Design the body of a 4 litre wide-mouth sample bottle, 200,000 a year, with the level visible from outside. Measured from its rim, the screw cap's 100 mm bore (5.08 mm pitch, single start, right hand) ends 16.2 mm down, flared to 101 mm, and needs thread from 2.75 mm down; the cap may sink 1.5 mm further. Its 12 degree tapered ring, 93.7 mm across at rim level, must spread the mouth by 0.25 mm a side, and presses outwards with up to 490 N in all. It holds 4 L of water below the neck, admits an 80 mm scoop, stands on a 10 degree slope, weighs at most 310 g and fits within 170 mm diameter and 315 mm height. It meets detergent, ethanol and bleach, at -40 to 60 °C, and no mouth can be machined.

The seal fixes the mouth: 93.7 less twice 0.25 gives 93.2 mm. With a 1.9 mm wall the plain lip is 97 mm outside, free to stretch as a spring, and a knife can roll the waste off above it.

Unpigmented HDPE is tough in the cold and shows the level. It is extrusion blown in two halves, which suits a round body with large radii: 30 mm at the heel and 25 mm at the shoulder. A body of 153 mm with its rim at 281 mm holds about 4.2 L below the neck and weighs 264 g.

Below the 100 mm thread land, a 104 mm bead stiffens the neck. Its 35 degree flank stays 2.0 mm clear of the skirt, and 0.5 mm when the cap sinks fully. The throat under it is 90.2 mm, enough for the scoop.

The base is pushed up 3 mm to lift the pinch weld off the bench. The flat ring round it, 93 mm across outside, gives the footing for the slope.

The model, in build123d:

```python
"""Bottle."""

from math import radians, tan
from build123d import *

thread_d = 100
thread_depth = 1.5
pitch = 5.08
turns = 2.55  # from the first touch of the threads to the seated seal
rim_gap = 1.5  # travel left, which takes up 0.32 a side of scatter or wear; then the rim lands flat
body_d = 153
rim_z = 281
wall = 1.9  # kept even from base to rim by a programmed parison
heel_r = 30
shoulder_r = 25
shoulder_slope = 16
shoulder_z = 251.5  # where the shoulder's cone meets the neck
neck_d = 94
neck_r = 2.5
bead_d = 104
bead_z = 260.5
bead_h = 2.5
bead_r = 2.3
bead_slope = 35  # of its flanks
lip_h = 1.2  # plain lip round the mouth
bore_r = 1.5  # least radius inside the neck
push_up_d = 84  # the whole pinch weld lies inside it, off the standing ring
push_up_h = 3  # shallow enough to spring off the mould
push_up_slope = 25
push_up_r = 6
cap_h = 20.5
panel = 2.4
border_h = 0.4
lead_in = 0.5
lip_d = thread_d - 2 * thread_depth
push_up_top = push_up_d / 2 - push_up_h / tan(radians(push_up_slope))
panel_top = cap_h - border_h
ceiling = panel_top - panel
cap_z = rim_z + rim_gap - ceiling
thread_foot = bead_z + bead_h / 2 + (bead_d - thread_d) / 2 * tan(radians(bead_slope))
thread_top = cap_z + lead_in + turns * pitch


def corner(sketch, r, z):
    """The corner of a half section that lies at radius r and height z."""
    return sketch.vertices().sort_by_distance((r, z))[0]


def outline(top):
    """Half section of the bottle's outside, with its lip carried up to the height top."""
    body, neck, bead, thread, lip = body_d / 2, neck_d / 2, bead_d / 2, thread_d / 2, lip_d / 2
    shoulder_edge = shoulder_z - (body - neck) * tan(radians(shoulder_slope))
    bead_low, bead_high = bead_z - bead_h / 2, bead_z + bead_h / 2
    bead_root = bead_low - (bead - neck) * tan(radians(bead_slope))
    with BuildSketch() as section:
        Polygon((0, push_up_h), (push_up_top, push_up_h), (push_up_d / 2, 0), (body, 0),
                (body, shoulder_edge), (neck, shoulder_z),
                (neck, bead_root), (bead, bead_low), (bead, bead_high),
                (thread, thread_foot), (thread, thread_top),
                (lip, rim_z - lip_h), (lip, top), (0, top), align=None)
        fillet([corner(section, push_up_top, push_up_h), corner(section, push_up_d / 2, 0)], push_up_r)
        fillet(corner(section, body, 0), heel_r)
        fillet(corner(section, body, shoulder_edge), shoulder_r)
        fillet([corner(section, neck, shoulder_z), corner(section, neck, bead_root),
                corner(section, lip, rim_z - lip_h)], neck_r)
        fillet([corner(section, bead, bead_low), corner(section, bead, bead_high)], bead_r)
    return section.sketch


with BuildPart() as bottle:
    with BuildSketch(Plane.XZ):
        add(outline(rim_z))
    revolve(axis=Axis.Z)
    # The room inside: an even wall, rounded corners, and a mouth that runs straight out through the rim
    with BuildSketch(Plane.XZ):
        add(outline(rim_z + 2 * (wall + bore_r)))
        mirror(about=Plane.YZ)
        offset(amount=-wall - bore_r)
        offset(amount=bore_r)
        split(bisect_by=Plane.YZ)
    revolve(axis=Axis.Z, mode=Mode.SUBTRACT)

result = bottle.part
```
